- Joins a gearmotor to the plastic cap that closes its pod, and passes on up to 2.4 N m.
- Datum: the gearmotor's axis and front face.
- Gearmotor: 36 across; centring boss 22 across, 2.5 high; four M3 threads, 7 deep, on a 28 mm circle at 45 degrees and every 90.
- Cap: three screw bosses for 2.9 mm screws, 21 from the axis, at 30, 150 and 270 degrees; screws come from the motor's side.
- Cap's keys: 6 wide, from 21.5 to 24 from the axis, at 90, 210 and 330 degrees.
- Pod bore around it: 48.4.
- Dry, warm air.
- Yearly quantity 40,000.

All ten fixing points lie close to an edge. A closed hole for a gearbox screw would leave only 1.25 mm beside the boss, and one for a cap screw about 1.1 mm at the rim. Both are thinner than the sheet, and would tear or distort in the press. So I open them all: four slots run into the central hole, and six notches into the rim.

A flat plate in these numbers suits a progressive die that pierces, notches and blanks. Galvanised sheet is enough in dry air, and 1.9 mm is thinner than the boss, which centres the plate in a 22.1 hole.

The keys, not the screws, take the torque. 2.4 N m at 22.6 radius is 35 N on each, or about 9 MPa on the plastic. The 6.2 notches leave a little play for assembly. At 47.4 across, the plate clears the pod.

The model, in build123d:

```python
"""Motor plate."""

from build123d import *

PLATE_D, PLATE_T, PLATE_SCREW_AT, PLATE_NOTCH, PLATE_HOLE, KEY_NOTCH = 47.4, 1.9, 21, 3.2, 3.4, 6.2
GEAR_BOSS_D = 22
GEAR_PCD = 28

with BuildPart() as plate:
    with BuildSketch():
        Circle(PLATE_D / 2)
        Circle(GEAR_BOSS_D / 2 + 0.05, mode=Mode.SUBTRACT)
        with PolarLocations(GEAR_PCD / 2 - 2, 4, 45):
            SlotCenterToCenter(4, PLATE_HOLE, mode=Mode.SUBTRACT)
        for width, angle in ((PLATE_NOTCH, 30), (KEY_NOTCH, 90)):
            with PolarLocations(PLATE_SCREW_AT + 2, 3, angle):
                SlotCenterToCenter(4, width, mode=Mode.SUBTRACT)
    extrude(amount=PLATE_T)

result = plate.part
```
